The piece closes the back of a servo motor, carries the rear bearing and supports the encoder and power connector. Datum: the joint with the frame, distances rearward, in mm.

1. Frame: bore 121, O-ring 117 x 2, four M5 x 20 screws from behind on a 137 circle, 30 degrees clockwise from each axis seen from behind. The winding ends and their leads stand out of it in a ring 68 to 109 across, back to 18.1.
2. Bearing: outer ring 47 x 14, from 1 to 15. It must slide, but not creep round. A wave washer, 39.2 x 46.6, works behind it at 2.2 high. The shaft's coupling to the encoder, up to 36 across, turns from 15.5 to 25.1.
3. Encoder at 36: pilot 52 x 3, four M4 on a 64 circle, on the axes. Its cover: four M4 on a 100 circle, on the diagonals.
4. Connector box: foot 55 x 36, lying 68 above the axis and 14 to the left seen from behind, four M4 on 45 x 25. Four leads of 2.6 pass up into it; one earth lug is screwed on inside.
5. Bearing load 490 N. Within 130 square, except under the connector box. IP67. Yearly need: 6,000.

Five neighbours meet here, so one die-cast A380 piece carries all their seats, and machining makes them true.

The bearing sits in a 57 mm hub, in a bore of 47.02 mm that lets the ring slide. A groove in that bore takes a 2 mm O-ring, squeezed by about 15 %, which resists creep; nearly 4 mm of hub remains outside it. The seat ends at 17.2 mm, exactly the washer's working height behind the bearing.

A 3.5 mm back wall with seven ribs joins hub and rim. The ring-shaped room between them is left for winding ends and leads. A side core opens the pad by 38 x 25 mm for the leads and also starts the four foot holes. The earth lug has its own boss at 24 mm.

The outline is eight-sided, and pockets cored from the back keep its corners from becoming solid lumps. The frame screws stand in notches with 7 mm of metal under their seats.

The part in FreeCAD (millimetres):

```python
"""Rear bracket: z = 0 is its joint with the frame, z points to the rear and y is up.

FRAME_AT, REAR_AT, REAR_BEARING_AT and CREEP_RING_AT count from the motor's mounting face, 151 in front of that joint.
"""

import math
import FreeCAD as App
import Part
from FreeCAD import Vector

STOCK = 0.6  # left on cast faces for machining
DRAFT_OUT, DRAFT_IN, DRAFT_DEEP = 1.5, 3, 2
EDGE = 0.5  # lead-in chamfers
PITCH = {2.5: 0.45, 3: 0.5, 4: 0.7, 5: 0.8}
CLEARANCE = {2.5: 2.7, 3: 3.2, 4: 4.5, 5: 5.5}
DRILL_POINT = 140
FLANGE = 130
FLANGE_CORNER_D = 165
TIE_PCD = 137
TIE_M = 5
REAR_TIE_ANGLE = 60
NOTCH_W = 13
REAR_BEARING = (20, 47, 14)
REAR_BEARING_AT = 152
REAR_SEAT_PLAY = 0.02
CREEP_GROOVE = (50.4, 2.6)
WAVE_HIGH = 2.2
FRAME_AT, FRAME_L = 16, 135
RECESS_AT = 42
FRAME_REAR_BORE = 121
SPIGOT_L, SPIGOT_PLAY, SPIGOT_BORE = 5.5, 0.04, 112.6
RING_GROOVE_W = 2.6
RING_GROOVE_DEPTH = 1.55
RING_GROOVE_AT = 1.4
RIB_T, BOSS_D, CORE_FLOOR = 3.5, 9, 3.5
CORE_FROM = 10
REAR_AT, REAR_L, REAR_WALL = FRAME_AT + FRAME_L, 36, 3.5
REAR_HUB_D, REAR_HUB_FROM, REAR_LIP_D, REAR_LIP_T = 57, 0.5, 39, 3
REAR_NOTCH_FLOOR, REAR_BOSS_FROM, REAR_RIB_FROM = 7, 21, 26
REAR_RIM, REAR_SHELL, CORE_WALL = 3.2, 1.2, 2  # the corners are cored from the back
PAST_SCREW, PAD_SKIN, PAD_RIB = [(43, 53), (23, 36)], 11.5, 4.5
PAD_OFFSET, PAD_H = 14, 3
LEAD_WAY, LEAD_WAY_R = (38, 25), 3
EARTH_AT = (16, -39)
EARTH_FACE = 24
EARTH_TAP = 8.3
FOOT_W = 55
FOOT_SCREWS = (45, 25)
FOOT_M = 4
FOOT_TAP = 8
BASE_PILOT_D = 52
BASE_PILOT_L = 3
BASE_PCD = 64
BASE_M = 4
BASE_TAP = 11.7
CAP_PCD = 100
CAP_M = 4
CAP_TAP = 8.5
INNER_R = 0.005  # where the draft starts to round the pad's inner corners
QUARTERS = (0, 90, 180, 270)


def tan(degrees):
    return math.tan(math.radians(degrees))


def polar(radius, degrees):
    return radius * math.cos(math.radians(degrees)), radius * math.sin(math.radians(degrees))


def circle_of(pcd, first, count=4):
    return [polar(pcd / 2, first + 360 / count * k) for k in range(count)]


def corners_of(wide, high):
    return [(sx * wide / 2, sy * high / 2) for sx, sy in ((1, 1), (-1, 1), (-1, -1), (1, -1))]


def outline(points, z=0):
    """A wire through corners (x, y) or (x, y, radius)."""
    corners = [Vector(p[0], p[1], z) for p in points]
    bends = []
    for k, corner in enumerate(corners):
        if len(points[k]) == 2:
            bends.append((corner, None, corner))
            continue
        radius = points[k][2]
        before = (corners[k - 1] - corner).normalize()
        after = (corners[(k + 1) % len(corners)] - corner).normalize()
        half = before.getAngle(after) / 2
        reach = radius / math.tan(half)
        middle = corner + (before + after).normalize() * (radius / math.sin(half) - radius)
        bends.append((corner + before * reach, middle, corner + after * reach))
    edges = []
    for k, (start, middle, end) in enumerate(bends):
        if middle is not None:
            edges.append(Part.Arc(start, middle, end).toShape())
        edges.append(Part.LineSegment(end, bends[(k + 1) % len(bends)][0]).toShape())
    return Part.Wire(edges)


def inset(points, by):
    """The corners of a counterclockwise outline after all its sides have moved in."""
    moved = []
    for k, (x, y, *radius) in enumerate(points):
        before, after = points[k - 1], points[(k + 1) % len(points)]
        u = Vector(x - before[0], y - before[1], 0).normalize()
        v = Vector(after[0] - x, after[1] - y, 0).normalize()
        shift = by / (1 + u.dot(v))
        grow = -by if u.cross(v).z > 0 else by
        moved.append((x - (u.y + v.y) * shift, y + (u.x + v.x) * shift, *(r + grow for r in radius)))
    return moved


def tapered(points, z, length, slope):
    """A drafted block from the plane z, up or down, that narrows on its way."""
    end = inset(points, abs(length) * tan(slope))
    return Part.makeLoft([outline(points, z), outline(end, z + length)], True, True)


def turned(points):
    """A solid of revolution from half a section through the axis, in (radius, z)."""
    half_section = Part.Face(outline(points)).rotated(Vector(0, 0, 0), Vector(1, 0, 0), 90)
    return half_section.revolve(Vector(0, 0, 0), Vector(0, 0, 1), 360)


def cleared(profile, z):
    """All that a turning tool takes off between its profile and the plane z."""
    return turned([*profile, (profile[-1][0], z), (profile[0][0], z)])


def ring(bore, outside, z0, z1):
    return turned([(bore / 2, z0), (outside / 2, z0), (outside / 2, z1), (bore / 2, z1)])


def drill_depth(m, tapped):
    return tapped + 2 * PITCH[m]


def tapped_hole(m, depth):
    """A blind thread that goes down from z = 0."""
    core, floor = (m - PITCH[m]) / 2, drill_depth(m, depth)
    return turned([(0, 0), (m / 2 + 0.2, 0), (m / 2, -0.2), (m / 2, -depth), (core, -depth), (core, -floor), (0, -floor - core / tan(DRILL_POINT / 2))])


def peg(d, length, slope):
    """A drafted boss or core pin, d across at z = 0."""
    return Part.makeCone(d / 2, d / 2 - length * tan(slope), length)


def tongue(d, reach, length, slope):
    """A drafted block, round about the origin and straight toward +x, d wide at z = 0."""
    sections = []
    for z in (0, length):
        r, x = d / 2 - z * tan(slope), reach - z * tan(slope)
        a, b, c, e = Vector(0, r, z), Vector(0, -r, z), Vector(x, -r, z), Vector(x, r, z)
        sections.append(Part.Wire([
            Part.Arc(a, Vector(-r, 0, z), b).toShape(),
            Part.LineSegment(b, c).toShape(),
            Part.LineSegment(c, e).toShape(),
            Part.LineSegment(e, a).toShape(),
        ]))
    return Part.makeLoft(sections, True, True)


def notch(wide, depth, slope):
    """A screw's notch: round about the origin, open toward +x, and wide at z = 0."""
    cut = tongue(wide, 2 * wide, depth, slope)
    return cut.makeFillet(0.8, [e for e in cut.Edges if e.CenterOfMass.z > depth - 0.01])


def rim_core(corners, radius, top, depth, slope):
    """A cored pocket that goes down from z = top: the part of a polygon that lies outside a round wall."""
    wall = Part.makeCone(radius + depth * tan(slope), radius, depth, Vector(0, 0, top - depth))
    core = tapered(corners, top, -depth, slope).cut(wall)
    core = core.makeFillet(1, [e for e in core.Edges if abs(e.CenterOfMass.z - top + depth / 2) < 1])
    return core.makeFillet(0.7, [e for e in core.Edges if e.CenterOfMass.z < top - depth + 0.01])


def wall_boss(d, length):
    """A boss about the origin that runs into a wall on +x."""
    return tongue(d, 0.7 * d, length, DRAFT_IN)


def rib(length, high):
    return tapered(corners_of(length, RIB_T + high * tan(DRAFT_IN)), 0, high, DRAFT_IN)


def flipped(x, y, z, turn=0):
    """Places a feature upside down."""
    return App.Placement(Vector(x, y, z), App.Rotation(Vector(0, 0, 1), turn)) * App.Placement(Vector(0, 0, 0), App.Rotation(Vector(1, 0, 0), 180))


def placed(shape, placement):
    return shape.transformed(placement.toMatrix())


def spigot_profile(bore, face, way):
    """A bracket's spigot from its end to the rim of the joint face; way is the sense in which it stands out."""
    r, end = (bore - SPIGOT_PLAY) / 2, face + way * SPIGOT_L
    return [(SPIGOT_BORE / 2 - 2, end), (r - EDGE, end), (r, end - way * EDGE), (r, face), (FLANGE_CORNER_D / 2, face)]


def ring_groove(bore, face, way):
    """Floor diameter and both flanks of a spigot's O-ring groove."""
    return bore - 2 * RING_GROOVE_DEPTH, face + way * RING_GROOVE_AT, face + way * (RING_GROOVE_AT + RING_GROOVE_W)


REAR_TIES = circle_of(TIE_PCD, REAR_TIE_ANGLE)
BASE_SCREWS, CAP_SCREWS = circle_of(BASE_PCD, 0), circle_of(CAP_PCD, 45)
PAD_TOP = FLANGE / 2 + PAD_H
PAD = App.Placement(Vector(-PAD_OFFSET, PAD_TOP, REAR_L / 2), App.Rotation(Vector(1, 0, 0), -90))
FOOT_HOLES = corners_of(*FOOT_SCREWS)
REAR_SEAT_R, REAR_FLOOR = (REAR_BEARING[1] + REAR_SEAT_PLAY) / 2, REAR_BEARING_AT + REAR_BEARING[2] + WAVE_HIGH - REAR_AT
REAR_SPIGOT = spigot_profile(FRAME_REAR_BORE, 0, -1)
REAR_GROOVE = ring_groove(FRAME_REAR_BORE, 0, -1)
CREEP_RING_AT = REAR_BEARING_AT + REAR_BEARING[2] * 3 / 4  # beside the balls' track
SEAT_GROOVE = (CREEP_GROOVE[0], *(CREEP_RING_AT - REAR_AT + side * CREEP_GROOVE[1] / 2 for side in (-1, 1)))
REAR_BORE_PROFILE = [(REAR_SEAT_R + EDGE, REAR_HUB_FROM), (REAR_SEAT_R, REAR_HUB_FROM + EDGE), (REAR_SEAT_R, REAR_FLOOR), (REAR_LIP_D / 2, REAR_FLOOR), (REAR_LIP_D / 2, REAR_FLOOR + REAR_LIP_T + 1)]
REAR_REGISTER_PROFILE = [(BASE_PILOT_D / 2 + EDGE, REAR_L), (BASE_PILOT_D / 2, REAR_L - EDGE), (BASE_PILOT_D / 2, REAR_L - BASE_PILOT_L - 1), (BASE_PILOT_D / 2 - 2, REAR_L - BASE_PILOT_L - 1)]


def lead_way():
    """The side core that opens the pad for the leads, with pins that start the four screw holes."""
    way = tapered([(x, y, LEAD_WAY_R) for x, y in corners_of(*LEAD_WAY)], 0, PAD_TOP - 44, DRAFT_DEEP)
    pin = peg(FOOT_M - PITCH[FOOT_M], FOOT_TAP + 1, DRAFT_DEEP)
    pins = [pin.translated(Vector(x, y, 0)) for x, y in FOOT_HOLES]
    return [placed(core, PAD * flipped(0, 0, 2)) for core in (way, *pins)]


def rear_room():
    """The hollow between the rear bracket's wall and its hub."""
    nose, floor, wall, hub = -SPIGOT_L - STOCK, REAR_L - REAR_WALL, SPIGOT_BORE / 2, REAR_HUB_D / 2
    return turned([(0, nose), (wall, nose), (wall - (floor - nose) * tan(DRAFT_OUT), floor, 1.5), (hub + (floor - REAR_HUB_FROM) * tan(DRAFT_IN), floor, 2), (hub, REAR_HUB_FROM), (0, REAR_HUB_FROM)])


def corner_cores():
    """Pockets between the round inner wall and the eight sides; metal stays round the screws and under the pad."""
    back, side, flat = REAR_L + STOCK, FLANGE / 2 - REAR_RIM, RECESS_AT - REAR_RIM * tan(22.5)
    before, behind = REAR_TIES[0][0] - NOTCH_W / 2 - CORE_WALL, PAST_SCREW[0][0]
    pad_from, clear, under = (FOOT_W - CORE_WALL) / 2 - PAD_OFFSET, PAD_OFFSET + LEAD_WAY[0] / 2 + CORE_WALL, PAD_TOP - PAD_SKIN
    past_screw = [(behind, side + flat - behind), *PAST_SCREW]

    def core(*corners):
        return rim_core(corners, SPIGOT_BORE / 2 + REAR_SHELL, back, back - CORE_FLOOR, DRAFT_OUT)

    corner = core((0, CORE_FROM), (side, CORE_FROM), (side, flat), *past_screw)
    under_pad = core((30, clear), (under, clear), (under, clear + PAD_RIB), (side - 1, flat + 1), *past_screw)
    narrow_pad, narrow = [core((first, 0), (before, 0), (before, side), (first, side)) for first in (pad_from, CORE_FROM)]
    return [pocket.rotated(Vector(0, 0, 0), Vector(0, 0, 1), turn)
            for pockets in ((corner, under_pad, corner, corner), (narrow_pad, narrow, narrow, narrow))
            for pocket, turn in zip(pockets, QUARTERS)]


def rear_casting():
    nose, back, floor = -SPIGOT_L - STOCK, REAR_L + STOCK, REAR_L - REAR_WALL
    spigot, seat, lip, register = FRAME_REAR_BORE / 2 + STOCK, REAR_SEAT_R - STOCK / 2, REAR_FLOOR + REAR_LIP_T, BASE_PILOT_D / 2 - STOCK
    half, flat, left, right, top = FLANGE / 2, RECESS_AT, -PAD_OFFSET - FOOT_W / 2 - 0.5, -PAD_OFFSET + FOOT_W / 2 + 0.5, PAD_TOP + 1.3
    casting = tapered([(half, flat, 3), (flat, half, 3), (right, half, INNER_R), (right, top), (left, top), (left, half, INNER_R), (-half, flat, 3), (-half, -flat, 3), (-flat, -half, 3), (flat, -half, 3), (half, -flat, 3)],
                      -STOCK, back + STOCK, DRAFT_OUT)
    casting = casting.fuse(Part.makeCone(spigot - 0.2, spigot + 0.1, SPIGOT_L, Vector(0, 0, nose)))
    casting = casting.cut(rear_room())

    wall_rib = rib((SPIGOT_BORE - REAR_HUB_D) / 2, floor + 1 - REAR_RIB_FROM)
    base_boss = wall_boss(BOSS_D, floor + 1 - REAR_BOSS_FROM)
    cap_boss = wall_boss(BOSS_D, floor + 1 - REAR_BOSS_FROM - 3)
    inside = [placed(wall_rib, flipped(*polar((REAR_HUB_D + SPIGOT_BORE) / 4, a), floor + 1, a)) for a in (0, 45, 135, 180, 225, 270, 315)]
    inside += [placed(base_boss, flipped(x, y, floor + 1, 180 + turn)) for (x, y), turn in zip(BASE_SCREWS, QUARTERS)]
    inside += [placed(cap_boss, flipped(x, y, floor + 1, 45 + turn)) for (x, y), turn in zip(CAP_SCREWS, QUARTERS)]
    inside.append(placed(peg(BOSS_D + 0.5, floor + 1 - EARTH_FACE, DRAFT_IN), flipped(*EARTH_AT, floor + 1)))
    casting = casting.multiFuse(inside).removeSplitter()

    casting = casting.cut(turned([(0, REAR_HUB_FROM), (seat, REAR_HUB_FROM), (seat - 0.7, REAR_FLOOR - STOCK, 1), (REAR_LIP_D / 2 - STOCK, REAR_FLOOR - STOCK), (REAR_LIP_D / 2 - STOCK - 0.3, lip),
                                  (register - 0.6, lip, 1.5), (register + 0.2, back), (0, back)]))
    tie_notch = notch(NOTCH_W, back - REAR_NOTCH_FLOOR, DRAFT_DEEP)
    casting = casting.cut([placed(tie_notch, flipped(x, y, back, 90 + 90 * k)) for k, (x, y) in enumerate(REAR_TIES)])
    casting = casting.cut(corner_cores())
    return casting.cut(lead_way())


bracket = rear_casting()
bracket = bracket.cut(cleared(REAR_SPIGOT, -10))
bracket = bracket.cut(ring(REAR_GROOVE[0], FRAME_REAR_BORE + 2, *REAR_GROOVE[1:]))
bracket = bracket.cut(turned([(0, REAR_HUB_FROM), *REAR_BORE_PROFILE, (0, REAR_BORE_PROFILE[-1][1])]))
bracket = bracket.cut(ring(REAR_LIP_D, *SEAT_GROOVE))
bracket = bracket.cut(cleared([*REAR_REGISTER_PROFILE[::-1], (FLANGE, REAR_L)], REAR_L + 5))
bracket = bracket.cut(Part.makeBox(FLANGE, 5, FLANGE, Vector(-PAD_OFFSET - FLANGE / 2, PAD_TOP, REAR_L / 2 - FLANGE / 2)))

foot_hole = tapped_hole(FOOT_M, FOOT_TAP)
base_hole = tapped_hole(BASE_M, BASE_TAP)
cap_hole = tapped_hole(CAP_M, CAP_TAP)
holes = [placed(foot_hole.translated(Vector(x, y, 0)), PAD) for x, y in FOOT_HOLES]
holes += [Part.makeCylinder(CLEARANCE[TIE_M] / 2, REAR_L + SPIGOT_L, Vector(x, y, -SPIGOT_L)) for x, y in REAR_TIES]
holes += [base_hole.translated(Vector(x, y, REAR_L)) for x, y in BASE_SCREWS]
holes += [cap_hole.translated(Vector(x, y, REAR_L)) for x, y in CAP_SCREWS]
holes.append(placed(tapped_hole(4, EARTH_TAP), flipped(*EARTH_AT, EARTH_FACE)))
bracket = bracket.cut(holes)

result = bracket.removeSplitter()
Part.show(result)
```
